We need a threaded end for the levelling rods of a robot arm: two rods, both ends, 480 a year. The rod is steel tube, 30 mm outside with a 3 mm wall.

At three of the ends an M16 rod end screws in 21 mm deep. At the fourth an M16 stud goes in 38 mm, measured from the part's outer face. Each is locked by a thin nut, 24 mm across flats, against that face. Turning the rod end sets the level of the tool, so the thread must stay true to the tube's axis. The load pulls a rod with up to 4.8 kN at rest; fast moves may double that or turn it into a push. The outside may not exceed the tube's 30 mm, because pipe clamps slide on over it.

I turn the plug from S235 bar, which welds readily to the tube. A 23.8 mm spigot, 20 mm long, enters the 24 mm bore and lines the plug up. A collar 12 mm long has the tube's own 30 mm diameter, so clamps slide over it once the weld is dressed, and the lock nut bears on it fully.

The M16 thread goes right through all 32 mm. A blind one would stop the stud, which needs 38 mm and passes out into the hollow tube. It is tapped after welding, so heat can't distort it and the tap can follow the tube's axis.

The load is modest even when doubled: 9,600 N on the 157 mm² of an M16 thread is 61 MPa, and on the collar's 506 mm² it is 19.

The weld needs a groove. If collar and tube met square, then once the bead is dressed to 30 mm, only what happened to melt in below the surface would carry the load. So the collar's edge next to the spigot has a chamfer of 2.5 mm x 45°, which leaves 0.5 mm for the tube to butt on. Filled and dressed flush, it gives a weld 2.5 mm deep: 216 mm², or 44 MPa at 9,600 N.

The model, in CadQuery:

```python
"""Rod plug."""

import cadquery as cq

ROD_D = 30
ROD_WALL = 3
ROD_COLLAR = 12
WELD_GROOVE = 2.5  # a chamfer at 45 degrees, filled by the weld and dressed flush


def turned(profile):
    """Revolves (diameter, z) points about z."""
    return (
        cq.Workplane("XZ")
        .polyline([(d / 2, z) for d, z in profile])
        .close()
        .revolve(360, (0, 0, 0), (0, 1, 0))
    )


spigot = ROD_D - 2 * ROD_WALL - 0.2
part = turned([
    (16, -ROD_COLLAR),
    (ROD_D - 1, -ROD_COLLAR),
    (ROD_D, 0.5 - ROD_COLLAR),
    (ROD_D, -WELD_GROOVE),
    (ROD_D - 2 * WELD_GROOVE, 0),
    (spigot, 0),
    (spigot, 19),
    (spigot - 2, 20),
    (16, 20),
])

result = part
```
